A valve drive's greased rollers and cam run in an open frame. Each of its two open faces needs a lid that keeps grease in and fingers out, and comes off for greasing.

- Opening: 70 mm wide between the side plates, 154 mm long from the bonnet flange to the cylinder.
- Support: a ledge at each end, 1.5 mm below the frame's outer face. Nothing may stand above that face, because the next valve is close.
- Threads: M3, one in each ledge, 3.6 and 150.4 mm from the bonnet flange. They lie 14.5 mm off the centre line, on opposite sides. Their mouths are countersunk to 4 mm.
- No load beyond handling; 10 to 60 °C, clean room, wiped with alcohol.
- 1,200 a year.

The 1.5 mm step sets the sheet: 1.5 mm stainless lies flush with the frame. 304 needs no paint that could flake in a clean room, and it stands wiping with alcohol.

The blank is laser cut, countersunk and deburred, with no bends. At 153.5 x 69.5 mm it drops into the opening with 0.25 mm all round, so it needs no fitting.

Two M3 countersunk screws hold it, one in each ledge, on opposite sides of the centre line. Their heads are 6 mm wide and 1.75 mm deep: a cone of 1.5 mm under a rim of 0.25 mm. In 6 mm seats they would stand 0.25 mm above the frame's outer face, where nothing may. Both seats are therefore 6.5 mm wide; the heads sink 0.25 mm deeper and finish flush. The seats narrow to a 4 mm hole, which meets the countersunk mouths of the threads.

Each seat opens to the sheet's near edge in a 90° vee, because a closed seat would leave a lip only 0.1 mm wide there, too thin to countersink cleanly. Each screw head still bears on the other three quarters of its cone.

The model, in FreeCAD:

```python
"""Cover. The origin is the middle of its outer face; X points to the bonnet flange, which lies at X = 77, and Z out of the frame."""

import FreeCAD as App
import Part
from FreeCAD import Vector

COVER_L, COVER_W, COVER_T = 153.5, 69.5, 1.5
COVER_SCREW, COVER_HOLE, COVER_SEAT = (73.4, 14.5), 4, 6.5  # the seat sinks a 6 mm head flush, with its rim

x, y = COVER_SCREW
cover = Part.makeBox(COVER_L, COVER_W, COVER_T, Vector(-COVER_L / 2, -COVER_W / 2, -COVER_T))
for px, py in ((-x, y), (x, -y)):
    cover = cover.cut(Part.makeCylinder(COVER_HOLE / 2, COVER_T, Vector(px, py, -COVER_T)))
    # 90 degree countersink
    cover = cover.cut(Part.makeCone(0, COVER_SEAT / 2, COVER_SEAT / 2, Vector(px, py, -COVER_SEAT / 2)))

# each seat opens to the near edge in a vee
for px, py, turn in ((-x, y, 135), (x, -y, -45)):
    vee = Part.makeBox(COVER_SEAT, COVER_SEAT, COVER_T)
    vee.Placement = App.Placement(Vector(px, py, -COVER_T), App.Rotation(Vector(0, 0, 1), turn))
    cover = cover.cut(vee)
cover = cover.removeSplitter()

result = cover
Part.show(result)
```
